- Lets a motor pinion drive a sliding arm that weaves a welding torch, and turns a sensor pinion as well.
- Datum: tooth tips, facing down, at the middle of the arm's stroke.
- Pinions: 24 teeth, module 0.8, 20 degrees, axes 8.8 mm below the tips, at -43 mm (motor) and +5 mm (sensor) along the arm.
- The arm slides 75 mm each way.
- Seat in the aluminium arm: a recess 6.35 mm deep whose upper edge is 12.7 mm above the tips. M3 threads 8 mm above the tips, at ±47 and ±140 mm.
- Nothing may stand out of the recess sideways.
- Force: 120 N rated, 240 N peak, reversing at every weave.
- Grinding dust.
- 200 a year.

Reversing load and dust call for steel teeth, so the rack is a bar of 42CrMo4 let into the arm. Bright flat stock of 12.7 x 6.35 mm fills the recess as it comes; it is sawn, drilled and milled, then zinc-plated.

At peak the tooth root sees 240 / (6.35 x 0.8 x 0.48) = 98 MPa, low for this steel.

The pinions touch the rack from -118 mm to +80 mm. With 125 tooth gaps it is 314 mm long, and 39 mm remain beyond the outermost point of contact. The teeth are 1.8 mm deep and leave nearly 11 mm of back.

Four M3 screws share the drive force, 60 N each at peak, and the recess's upper edge takes the pinions' upward push. The heads are countersunk flush with the side. They start 4.85 mm above the tips, 3 mm clear of the tooth roots.

CAD program (CadQuery, mm):

```python
"""Arm rack. The tips of its teeth lie on z = 0 and point down"""

from math import pi, radians, tan
import cadquery as cq

PLATE = 6.35
CLEAR = {2.5: 2.9, 3: 3.4, 4: 4.5, 5: 5.5, 6: 6.6, 8: 9}
SUNK_HEAD = {2.5: 5.5, 3: 6.3, 4: 8.96, 6: 13.44, 8: 17.92}  # where the head's cone runs out: ISO 7046 to M3, ISO 10642 above
PRESSURE_ANGLE = 20
COARSE = 25.4 / 16  # 16 diametral pitch
MEDIUM, FINE = 1.5, 0.8
BACKLASH = {COARSE: 0.1, MEDIUM: 0.1, FINE: 0.06}
RACK_H = 12.7
RACK_GAPS = 125
RACK_SCREW_Z = 8
RACK_SCREW_YS = (-140, -47, 47, 140)
RACK_L = RACK_GAPS * pi * FINE


def rack_gaps(module, first, count):
    """The gaps of a rack along the sketch's x, with the tips on y = 0 and the roots at +y."""
    slope, half = tan(radians(PRESSURE_ANGLE)), pi * module / 4 + BACKLASH[module] / 2
    mouth, floor = half + module * slope, half - 1.25 * module * slope
    points = []
    for k in range(count):
        x = first + k * pi * module
        points += [(x - mouth, 0), (x - floor, 2.25 * module), (x + floor, 2.25 * module), (x + mouth, 0)]
    return points


profile = [
    (-RACK_L / 2, RACK_H),
    (-RACK_L / 2, 0),
    *rack_gaps(FINE, (pi * FINE - RACK_L) / 2, RACK_GAPS),
    (RACK_L / 2, 0),
    (RACK_L / 2, RACK_H),
]

result = (
    cq.Workplane("YZ")
    .polyline(profile)
    .close()
    .extrude(PLATE)
    .copyWorkplane(cq.Workplane("YZ", origin=(PLATE, 0, 0)))
    .pushPoints([(y, RACK_SCREW_Z) for y in RACK_SCREW_YS])
    .cskHole(CLEAR[3], SUNK_HEAD[3], 90)
)
```
